The battery plug of a quadcopter stands at the tail of its deck, leaning back 40 degrees from upright. This part holds it. Datum: front edge of the deck's notch, on the centre line and the deck's top face.

- Notch: 26 mm wide for 23 mm aft, then 37 mm wide to the deck's end at 36 mm. Deck 2.5 mm thick.
- M3 holes in the deck at 10 mm aft, 19 mm either side. Flush screw heads, 6.7 mm across, at 30 mm aft and ±25 mm must stay free.
- Plug: 20.8 x 10.2 mm. A groove 4 mm wide, 0.5 mm deep and 14.8 mm long crosses each broad face; the point midway between the two grooves, on the plug's axis, is 32 mm aft and 3 mm up.
- Two thick leads are already soldered on, so the plug can't be threaded through a hole.
- A 36 x 8 mm strap closes the rear, with 2.9 mm tapping screws at ±14.4 mm.
- Pull: 80 N along the plug.
- 2,000 a year.

With its leads soldered on, the plug has to go in sideways. The holder is therefore a cradle, open to the rear. It stops 0.4 mm short of the plug's back, so the strap presses on the plug and not on the holder.

Friction isn't trusted with the pull. A rib of 13.8 x 3.85 mm, 0.45 mm high, lies in the plug's groove and takes 80 / (13.8 x 0.45) = 13 MPa. The shoulders rest on the deck while the 36 mm wide middle hangs in the notch. Two feet, 4 mm thick, run forward to the deck screws. Pulling the battery off bends them to an estimated 37 MPa, still to be tested.

Glass-filled nylon is stiff and holds tapping screws, and moulding gives this slanted shape in one piece. The cradle's walls lean 3 degrees so that the mould's halves can shut along them. The deck screw holes lie aslant to the mould's pull, so they are drilled afterwards.

CAD program (build123d, mm):

```python
"""Plug holder. A cradle, open to the rear; its mouth is z = 0. The ends and feet rest on the deck, and the middle hangs in the deck's notch.

Drawn in the plug's axes: z runs up along the plug, y to the rear and 40 degrees down. The origin is 34 mm aft of the brief's datum and 5.3 mm above it.
PLUG_AT, HOLDER_SCREW and HOLDER_HEEL are in the craft's axes, where the brief's datum is y = 161, z = 69.7."""

import math
from build123d import *

M3_CLEAR = 3.2
BUTTON = {3: (5.7, 1.65, 2), 4: (7.6, 2.2, 2.5)}  # ISO 7380: head, its height, key
SUNK_D = 6.72  # ISO 10642 M3 head
FLOOR_T = 3
DECK_T = 2.5
CAGE_H = 62
FLOOR_Z = BUTTON[4][1]  # the craft stands on the heads of the arm screws
ARM_Z = FLOOR_Z + FLOOR_T
DECK_Z = ARM_Z + CAGE_H
TOP_Z = DECK_Z + DECK_T
PLUG_AT, PLUG_LEAN = (195, 75), 40  # y, z of the holder's mouth
PLUG_W = 20.8
PLUG_T = 10.2
PLUG_KEY = 3
GRIP_Z = -3
GRIP_H = 4
GRIP_DEPTH = 0.5
HOLDER_W, HOLDER_WAIST, HOLDER_WALL, HOLDER_DRAFT, HOLDER_FOOT_T, HOLDER_SCREW = 41, 36, 2.4, 1, 4, (19, 171)
HOLDER_DEPTH, HOLDER_SKIRT, PLUG_PLAY = 10, 18, 0.15
CRADLE_DRAFT = 3  # the mould's halves shut on each other in line with the cradle's walls
HOLDER_HEEL, HOLDER_FOOT_W, HOLDER_FOOT_TAPER = (14.4, 188), 11.6, 20  # pulling the battery off bends each foot to 37 MPa; their outline
STRAP_GAP = 0.4
STRAP_SCREW = (14.4, -5)
STRAP_PILOT = 2.4
STRAP_PILOT_L = 9


def both(point):
    return [(s * point[0], point[1]) for s in (1, -1)]


def slot(start, end, width):
    with BuildSketch() as face:
        SlotCenterPoint(((start[0] + end[0]) / 2, (start[1] + end[1]) / 2), end, width)
    return face.sketch


PLUG_PLACE = Pos(0, *PLUG_AT) * Rot(-PLUG_LEAN, 0, 0)
HOLDER_DECK = Plane(PLUG_PLACE.inverse() * Pos(0, 0, TOP_Z))  # the deck's top, as the holder sees it
HOLDER_FRONT, HOLDER_BACK = -PLUG_T / 2 - HOLDER_WALL, PLUG_T / 2 - STRAP_GAP
drilled = True

front, back, floor = (Plane.XZ.offset(-y) for y in (HOLDER_FRONT, HOLDER_BACK, -PLUG_T / 2))
lean = (HOLDER_BACK - HOLDER_FRONT) * math.tan(math.radians(HOLDER_DRAFT))
with BuildPart() as holder:
    for plane, less in ((back, 0), (front, 2 * lean)):
        with BuildSketch(plane):
            with Locations((0, -HOLDER_SKIRT / 2)):
                RectangleRounded(HOLDER_W - less, HOLDER_SKIRT - less, 2 - less / 2)
    loft()
    split(bisect_by=HOLDER_DECK)
    for plane, less in ((front, 0), (back, 2 * lean)):
        with BuildSketch(plane):
            with Locations((0, -HOLDER_DEPTH / 2 - 1)):
                RectangleRounded(HOLDER_WAIST - less, HOLDER_DEPTH - 2 - less, 1.2 - less / 2)
    loft()
    with BuildSketch(HOLDER_DECK):
        for toe, heel in zip(both(HOLDER_SCREW), both(HOLDER_HEEL)):
            add(slot(toe, heel, HOLDER_FOOT_W))
    extrude(amount=HOLDER_FOOT_T, taper=HOLDER_FOOT_TAPER)
    with BuildSketch(floor):
        Rectangle(PLUG_W + 2 * PLUG_PLAY, 3 * HOLDER_SKIRT)
    extrude(amount=-PLUG_T, taper=-CRADLE_DRAFT, mode=Mode.SUBTRACT)
    with BuildSketch(floor):
        with Locations((0, GRIP_Z)):
            Rectangle(PLUG_W - 2 * PLUG_KEY - 1, GRIP_H - PLUG_PLAY)  # lies in the plug's grip, and takes the push and pull of the battery's half
    extrude(amount=0.05 - GRIP_DEPTH)
    with BuildSketch(back):
        with Locations(*both(STRAP_SCREW)):
            Circle(STRAP_PILOT / 2)
    extrude(amount=STRAP_PILOT_L, taper=0.6, mode=Mode.SUBTRACT)
    if drilled:
        with Locations(*[HOLDER_DECK.location * Pos(x, y, HOLDER_FOOT_T) for x, y in both(HOLDER_SCREW)]):
            CounterSinkHole(M3_CLEAR / 2, SUNK_D / 2, HOLDER_FOOT_T, 90)

result = holder.part
```
